A small hinged clip holds a drone's folded boom and must stay put either upright or laid flat. The spring wanted here presses on a square cam on the clip's pivot. It lies between a flat plate and the clip's base, which covers x = -5.5 to 30.5 and y = -10.5 to 5.5 mm, with M2.5 screws at (18, -7.4) and (27, -7.4). The pivot runs along x at y = 0, 2.25 mm above the base's underside. The cam spans x = 1 to 4; its flats stand 3 mm from the pivot and its rounded corner 4 mm. The plate has a window 25 x 9 mm under the pivot, from x = -0.5 to 24.5. At rest the spring should press with at least 15 N, and over the corner with no more than 45 N. Aircraft production takes 1,800 a year.

The cam pushes the spring down 0.75 mm at rest and about 1.75 mm as its corner passes. A flat leaf does this in the thickness of a shim, so I laser-cut it from 0.8 mm stainless 301 spring strip, with no forming.

A tongue 8 mm wide and 24 mm long is cut free inside the base's outline. It is rooted at x = 24.5 and ends under the cam, over the plate's window. As it bends, the cam's edge at x = 4 bears on it, 20.5 mm from the root. The stiffness there is about 23 N/mm, which gives 17 N at rest and 40 N over the corner. The stress at the root is then 40 x 20.5 x 6 / (8 x 0.8²) = 960 MPa, which is why it has to be spring-temper strip.

The rest of the leaf follows the base's outline and is clamped under it by the same two screws, so it needs no fastening of its own.

CAD program (CadQuery, mm):

```python
"""Detent leaf. Drawn flat; fitted, the clip's cam bends its tongue down by the preload"""

import cadquery as cq

CLEAR = {2: 2.2, 2.5: 2.7, 3: 3.2}  # ISO 273 fine
LEAF_T = 0.8
LEAF_TONGUE = (0.5, 24.5, 8)
CLIP_BASE = (-5.5, 30.5, -10.5, 5.5)
CLIP_SCREWS = [(18, -7.4), (27, -7.4)]


def clip_base(thickness):
    x0, x1, y0, y1 = CLIP_BASE
    screws = cq.Workplane("XY").pushPoints(CLIP_SCREWS).circle(CLEAR[2.5] / 2).extrude(thickness)
    return (
        cq.Workplane("XY", origin=(x0, y0, 0))
        .box(x1 - x0, y1 - y0, thickness, centered=False)
        .edges("|Z and <Y").fillet(3)
        .edges("|Z and >Y").fillet(1.5)
        .cut(screws)
    )


start, end, width = LEAF_TONGUE
slot = (
    cq.Workplane("XY")
    .polyline([(end, width / 2), (start, width / 2), (start, -width / 2), (end, -width / 2), (end, -width / 2 - 1),
               (0, -width / 2 - 1), (0, 8), (end, 8)])
    .close()
    .extrude(LEAF_T)
    .edges("|Z and (not >X)").fillet(0.5)
    .edges("|Z and >X").fillet(0.4)
)
leaf = clip_base(LEAF_T).cut(slot)

result = leaf
```
